Two bars side by side carry the toothed feed dogs of an overlock machine, one the rear dog and one the front. 2,400 a year in all.

Datum: the centre of the lifting block at the top of its lift; y to the rear, z up, mm.
- The block is 17.95 square and lifts both bars by 1.4. Each bar slides on it, up to 2.5 either way from its set position. Between the shoulders there is 10.4 for both bars.
- Guide bush, 10 across, at (64, 23.3).
- A drip tube, 4 across, crosses at (55, 23.3).
- Drive link's pin, 5 across, at (−22, −8.7).
- M4 dog screws: rear dog (−11, 14.3), front dog (−37.5, 14.3).
- Between y 46 and 66 a rocking part comes up to 8.8 below the guide's axis.

The foot presses with about 30 N, at 6,000 strokes a minute. The block is fed with oil; the link pin has no supply of its own.

Both bars can be one piece if each has both screw holes, so they do. They are laser cut from ground 42CrMo4 flat, 5 mm thick, which leaves 0.4 mm in the gap for two.

The window for the block is 18 mm high, a sliding fit, and 31 mm long. Its corners are rounded to 2.5 mm and the block's are square, so the block has 4 mm of travel each way. That is 1.5 mm more than the stroke takes, so the stroke's position can shift as it is adjusted. The tail has a slot 10.06 mm high, open to the rear, for the guide bush. It starts 15.5 mm ahead of the bush's centre, and the drip tube passes through it. Window and slot are milled in one set-up, because together they steer the dog.

The tail's underside lies 8 mm below the guide's axis and clears the rocking part by 0.8 with the bar up and by at least 0.4 with it down. A 1.5 mm duct leads oil from the window to the link pin's hole, reamed 5.05.

The model, in CadQuery:

```python
"""Feed bar. Here x points to the rear and y up, and the brief's datum lies at (94, 64.7)."""

from math import cos, radians, sin
import cadquery as cq

CRANK = (94, 64)
GUIDE = (158, 88)
PLAY = 0.05
OIL_LINE = (149, 88)
LIFT = (0.7, 90)  # eccentricity and angle
BAR_T = 5
BLOCK = 18
LINK_PIN = (72, 56)
MAIN_DOG_SCREW, DIFF_DOG_SCREW = (83, 79), (56.5, 79)


def polar(r, angle, centre=(0, 0)):
    return centre[0] + r * cos(radians(angle)), centre[1] + r * sin(radians(angle))


def crank_pin(throw):
    e, angle = throw
    return polar(e, angle, CRANK)


def prism(height, *corners):
    """Extrudes a polygon; a third number rounds that corner."""
    body = cq.Workplane("XY").polyline([c[:2] for c in corners]).close().extrude(height)
    for x, y, r in (c for c in corners if len(c) == 3):
        body = body.edges(cq.selectors.NearestToPointSelector((x, y, height / 2))).fillet(r)
    return body


def rect(x0, x1, y0, y1, *r):
    return [(x0, y0, *r), (x1, y0, *r), (x1, y1, *r), (x0, y1, *r)]


LIFT_PIN = crank_pin(LIFT)
BAR_WINDOW = rect(LIFT_PIN[0] - 15.5, LIFT_PIN[0] + 15.5, LIFT_PIN[1] - BLOCK / 2, LIFT_PIN[1] + BLOCK / 2, 2.5)
BAR_TAIL = rect(OIL_LINE[0] - 6.5, GUIDE[0] + 14, GUIDE[1] - 5.03, GUIDE[1] + 5.03, 4)
CLAMP_HOLE = (136, GUIDE[1])  # holds the bar down while it is milled

blank = prism(BAR_T, (51, 66.5, 1), (67, 66.5, 1), (67, 50, 4), (115, 50, 5), (115, 66, 6), (134, 80, 6), (164, 80, 1), (164, 97, 1), (126, 97, 10), (104, 84, 10), (51, 84, 1))
window, tail = [prism(BAR_T, *opening) for opening in (BAR_WINDOW, BAR_TAIL)]

# leads the lift block's oil from the window to the link pin
oil_hole = cq.Workplane("YZ", origin=(67, LIFT_PIN[1] - BLOCK / 2 + 1, BAR_T / 2)).circle(1.5 / 2).extrude(14)

result = (
    blank.cut(window)
    .cut(tail)
    .faces(">Z")
    .workplane(origin=(0, 0, BAR_T))
    .pushPoints([LINK_PIN])
    .hole(5 + PLAY)
    .pushPoints([MAIN_DOG_SCREW, DIFF_DOG_SCREW])
    .hole(4)
    .pushPoints([CLAMP_HOLE])
    .hole(5.5)
    .cut(oil_hole)
)
```
